Each spray nozzle sits on a slider that moves up and down a square post. This part joins the slider's sleeve to the plate that carries the nozzle.

The datum is the middle of the sleeve's rear face, y up. The sleeve is 25 mm square and 85 mm long. The nozzle plate, 6.35 mm thick, lies against your part's other face. It has M4 threads at x = ±22, y = ±18, for screws 8 mm long put in from the sleeve's side. It also has two M6 threads on the centre line. The screw at y = 12 comes 1.7 mm through the plate. The one at y = −32 goes on through the sleeve to clamp the post.

Plants may catch the nozzle with 50 N fore or aft, 139 mm to one side. Acid, salty feed drips on it daily. Quantity: 80 a year.

The feed would get under paint at the screw holes, so this is bare stainless 304. It is laser-cut from 3.04 mm sheet and welded to the sleeve.

The outline is 56 × 85 mm: as long as the sleeve, and 6 mm past the screw centres on each side. The M4 heads then sit beside the sleeve with about 5 mm free for a screwdriver. The 8 mm screws leave 5 mm of thread in the nozzle plate through holes of 4.5 mm.

The two M6 screws thread only into the nozzle plate. Here they pass through 8 mm holes, so a little distortion from welding cannot make them bind.

A 50 N snag at 139 mm is 7 N m, which the screws take as 158 N a side, 44 mm apart. Each side of the flange overhangs the sleeve by 9.5 mm up to the screws, so it bends at only about 11 MPa.

The part in FreeCAD (millimetres):

```python
"""Slider flange."""

import FreeCAD as App
import Part
from FreeCAD import Vector

THICK = 3.04
M4_CLEAR = 4.5
M6_LOOSE = 8
SLIDER_L = 85
SLIDER_W = 56
SLIDER_SCREWS = (44, 36)
PIVOT_Z = 12
CLAMP_Z = -32


def grid(size):
    return [(x * size[0] / 2, y * size[1] / 2) for x in (-1, 1) for y in (-1, 1)]


def pierced(*groups):
    """Round holes: (diameter, places), ..."""
    return [Part.makeCylinder(d / 2, THICK + 2, Vector(x, y, -1)) for d, places in groups for x, y in places]


plate = Part.makeBox(SLIDER_W, SLIDER_L, THICK, Vector(-SLIDER_W / 2, -SLIDER_L / 2, 0))
corners = [e for e in plate.Edges if abs(e.CenterOfMass.z - THICK / 2) < 0.01]
plate = plate.makeFillet(4, corners)
plate = plate.cut(pierced((M6_LOOSE, [(0, PIVOT_Z), (0, CLAMP_Z)]), (M4_CLEAR, grid(SLIDER_SCREWS))))

result = plate
Part.show(result)
```
